A floor-standing cabinet carries a dental mill. This shelf divides its left bay: a drawer runs above it and fluid units stand below.

- Datum: the left side's inner face (x = 0) and the carcass's front edge (y = 0).
- The bay ends at a divider at x = 583 and a back panel at y = 622.
- Two battens, 18 mm wide, stand on the shelf along y = 4 to 384, centred on x = 54.7 and x = 482.3. They carry the drawer's runners.
- Drawer and contents weigh 170 N. Pulled right out, their weight acts 240 mm in front of the carcass.
- A 46 mm hose passes straight down at x = 359, y = 535.
- Splashes of coolant are possible.
- 300 a year.

The shelf carries little weight, but the open drawer tries to lever the battens off it. I use 18 mm MDF, routed to 583 x 622 mm and lacquered against splashes. Even with all 170 N at mid-span, the moment is 24.8 N m and the stress 0.7 MPa.

The open drawer makes 170 N x 0.244 m = 41 N m about the battens' front ends. Each batten therefore has two 8 mm dowels, at y = 60 and y = 325. The rear ones take about 65 N of upward pull each, with the glue line helping. Their holes are 11.5 mm deep and leave 6.5 mm of board below.

Three dowels in each end edge, at y = 61, 311 and 561, join the shelf to side and divider. They are drilled in a jig, so the carcass squares itself. The hose gets a 76 mm hole, which leaves 15 mm all round.

The model, in build123d:

```python
"""Cabinet shelf. The left side's inner face, the brief's x = 0, lies at x = 11 here; z counts from the cabinet's underside."""

from build123d import *

X, Y, Z = Vector(1, 0, 0), Vector(0, 1, 0), Vector(0, 0, 1)
CUT = Mode.SUBTRACT


def row(middle, pitch, count):
    return [middle + pitch * (k - (count - 1) / 2) for k in range(count)]


BOARD = 18
CABINET_X = (-7, 967)
CABINET_DEPTH = 640
INNER_X = (CABINET_X[0] + BOARD, CABINET_X[1] - BOARD)
BACK_Y = CABINET_DEPTH - BOARD
DIVIDER_X = (594, 594 + BOARD)
SHELF_Z = 572  # its upper face
DRAWER_X = (29, 530)
DRAWER_BOARD = 15
SLIDE_THICK = 12.7
RUNNER_X = (DRAWER_X[0] + DRAWER_BOARD + SLIDE_THICK, DRAWER_X[1] - DRAWER_BOARD - SLIDE_THICK)
BATTENS = [Pos(RUNNER_X[0] + BOARD / 2, 0, 0), Pos(RUNNER_X[1] - BOARD / 2, 0, 0)]
DOWEL_D, DOWEL_IN_FACE, DOWEL_IN_EDGE = 8, 11, 19
DOWEL_Y = row(311, 250, 3)
LEFT_DOWELS = ([(INNER_X[0], y, z) for y in DOWEL_Y for z in (BOARD / 2, SHELF_Z - BOARD / 2)] + [(INNER_X[0], BACK_Y + BOARD / 2, z) for z in (150, 650)], X)
SHELF_DOWELS = ([(DIVIDER_X[0], y, SHELF_Z - BOARD / 2) for y in DOWEL_Y], -X)
BATTEN_DOWELS = ([(0, y, SHELF_Z) for y in (60, 325)], Z)
DRAIN = (370, 340)
HOSE_Y = 535
HOSE_HOLE = 76


def outline(*points):
    """A flat face through (u, v) or (u, v, corner radius)."""
    with BuildSketch() as sketch:
        Polygon(*[p[:2] for p in points], align=None)
        for u, v, radius in (p for p in points if len(p) == 3 and p[2]):
            fillet(sketch.vertices().sort_by_distance((u, v, 0))[0], radius)
    return sketch.sketch


def panel(u, v, radius=0):
    return outline((u[0], v[0], radius), (u[1], v[0], radius), (u[1], v[1], radius), (u[0], v[1], radius))


def slab(axis, face, span, mode=Mode.ADD):
    """Extrudes a face along an axis: its u and v are (y, z), (x, z) or (x, y)."""
    plane = Plane.YZ if axis == X else Plane.XZ if axis == Y else Plane.XY
    extrude(Pos(axis * span[0]) * (plane * face), span[1] - span[0], dir=axis, mode=mode)


def block(x, y, z, mode=Mode.ADD):
    slab(Z, panel(x, y), z, mode)


def rods(d, starts, way, length, mode=Mode.ADD):
    with Locations(*[Plane(start, z_dir=way).location for start in starts]):
        Cylinder(d / 2, length, align=(Align.CENTER, Align.CENTER, Align.MIN), mode=mode)


def holes(d, starts, way, depth):
    rods(d, starts, way, depth, CUT)


def dowel_holes(*sets):
    for points, way in sets:
        holes(DOWEL_D + 0.1, [Vector(p) - way * (DOWEL_IN_FACE + 0.5) for p in points], way, DOWEL_IN_FACE + DOWEL_IN_EDGE + 2)


with BuildPart() as shelf:
    block((INNER_X[0], DIVIDER_X[0]), (0, BACK_Y), (SHELF_Z - BOARD, SHELF_Z))
    holes(HOSE_HOLE, [(DRAIN[0], HOSE_Y, SHELF_Z)], -Z, BOARD)
    dowel_holes(LEFT_DOWELS, SHELF_DOWELS, ([(batten * Pos(point)).position for batten in BATTENS for point in BATTEN_DOWELS[0]], Z))

result = shelf.part
```
